Inside each end wall of a vacuum chamber hangs a shroud cooled by liquid nitrogen. Two posts carry it, side by side and 200 apart.

- The post stands level on the inside of a stainless wall plate.
- At its free end, 146 mm from the plate, it takes a steel lug 12 thick, held by an M12 x 30 flange bolt.
- The shroud's weight acts 182 from the plate. Full of nitrogen, the heavier shroud weighs about 490 kg, so each post takes 2.4 kN.
- A cold copper sheet lies just behind the lug. It has a hole of 64 for the post and must not touch it.
- The wall stays near 20 °C and the lug goes down to -180 °C. As little heat as possible may pass.
- High vacuum: no pocket may hold trapped air.
- Four a year.

Strength wants a thick post and the cold wants a thin one. At 40 across, the bending where the shank leaves its foot is 2400 x 166 / 6283 = 63 MPa. The heat that passes is about 12 x 0.00126 x 200 / 0.14 = 22 W. A shank of 50 would let 34 W through for strength that isn't needed. At 40 the post also leaves 12 all round in the sheet's hole.

304L suits both ends of the job: it conducts poorly, stays tough at -180 °C and welds to the wall plate. The foot widens to 60, which gives the weld a longer ring, and a short cone leads down to the shank. A closed ring would trap air between foot and plate, so the weld is left open for 10 at one side, level with the post's axis, where the bending hardly loads it.

The end is tapped M12, 26 deep. The bolt uses 18 of that, so it never bottoms. A cross hole of 3 opens the end of the drilling to the side and lets out the air under the bolt.

All of it is round, so the post is turned from bar.

CAD program (build123d, mm):

```python
"""End shroud post. z = 0 lies on the wall plate, and z runs level toward the lug."""

from build123d import *

LENGTH = 8100
PAN_DEEP = 390
TUBE_D = 28
TUBE_PITCH = 325
SHROUD_Y = 100
PANELS = 4
PANEL_TUBES = 6
PANEL_L = PANEL_TUBES * TUBE_PITCH
HEADER_W = 80
HEADER_SEAT = HEADER_W / 2
END_SHROUD = SHROUD_Y + PANELS * PANEL_L + HEADER_SEAT + PAN_DEEP - LENGTH  # depth of the end shroud's tubes in the pan
END_POST_D = 40
POST_D = 40
POST_FOOT = 60
PIRANI_THREAD = 13.16
STAINLESS = "stainless steel 304L"
BRIGHT = "stainless"
X, Y, Z = Vector(1, 0, 0), Vector(0, 1, 0), Vector(0, 0, 1)
STANDING = (Align.CENTER, Align.CENTER, Align.MIN)
PITCH = {5: 0.8, 6: 1, 8: 1.25, 10: 1.5, 12: 1.75, PIRANI_THREAD: 1.337, 16: 2, 20: 2.5, 30: 1.5, 32: 1.5, 60: 1.5}
PIECES = {}


def listed(entry):
    def note(make):
        folder = make.__name__.removeprefix("make_")
        PIECES[folder.replace("_", " ").capitalize()] = entry if "bought" in entry else {"folder": folder, **entry}
        return make

    return note


def made(material, finish, **more):
    return listed({"material": material, "finish": finish, **more})


def at(origin, z=Z, x=None):
    """The place of a piece whose own z and x point these ways."""
    z = Vector(z).normalized()
    return Location(Plane(origin, x_dir=x or (X if abs(z.X) < 1e-9 else Y if abs(z.Y) < 1e-9 else Z), z_dir=z))


def outline(points, cuts=(), holes=()):
    """A sketch through corners (x, y), (x, y, radius) or (x, y, -chamfer), less cut-outs and holes (x, y, d)."""
    with BuildSketch() as sketch:
        Polygon(*[p[:2] for p in points], align=None)
        for x, y, r in (p for p in points if len(p) == 3):
            (fillet if r > 0 else chamfer)(sketch.vertices().sort_by_distance((x, y, 0))[0], abs(r))
        if cuts:
            add([outline(cut) for cut in cuts], mode=Mode.SUBTRACT)
        for d in {h[2] for h in holes}:
            with Locations(*[h[:2] for h in holes if h[2] == d]):
                Circle(d / 2, mode=Mode.SUBTRACT)
    return sketch.sketch


def turn(profile, mode=Mode.ADD):
    """Revolves corners (diameter, z) about z."""
    revolve(Plane.XZ * outline([(d / 2, *rest) for d, *rest in profile]), Axis.Z, mode=mode)


def boss(starts, way, d, length, mode=Mode.ADD):
    with Locations(*[at(p, way) for p in starts]):
        Cylinder(d / 2, length, align=STANDING, mode=mode)


def drill(starts, way, d, deep):
    boss(starts, way, d, deep, Mode.SUBTRACT)


def tap(starts, way, d, deep):
    """Blind threads, drilled three pitches deeper."""
    drill(starts, way, d, deep)
    drill(starts, way, round(d - PITCH[d], 1), deep + 3 * PITCH[d])


POST_THREAD = 26
POST_VENT = 3


def vented_post(profile, top, thread=POST_THREAD):
    """Tapped M12 at its top; a cross hole lets the air out from under the screw."""
    with BuildPart() as post:
        turn(profile + [(profile[-1][0], top, -0.5), (0, top)])
        tap([(0, 0, top)], -Z, 12, thread)
        drill([(0, 0, top - thread - POST_VENT)], X, POST_VENT, POST_D)
    return post.part


END_POST_L = PAN_DEEP - END_SHROUD - TUBE_D / 2
END_POST_FOOT = [(0, 0), (POST_FOOT, 0), (POST_FOOT, 10), (END_POST_D, 16)]  # 63 MPa under the heavier shroud when it is full; each lets 22 W through


@made(STAINLESS, BRIGHT)
def make_end_shroud_post():
    """The weld round its foot stays open for 10 at one side, level with the axis, to let the air out from under it."""
    return vented_post(END_POST_FOOT, END_POST_L)


result = make_end_shroud_post()
```
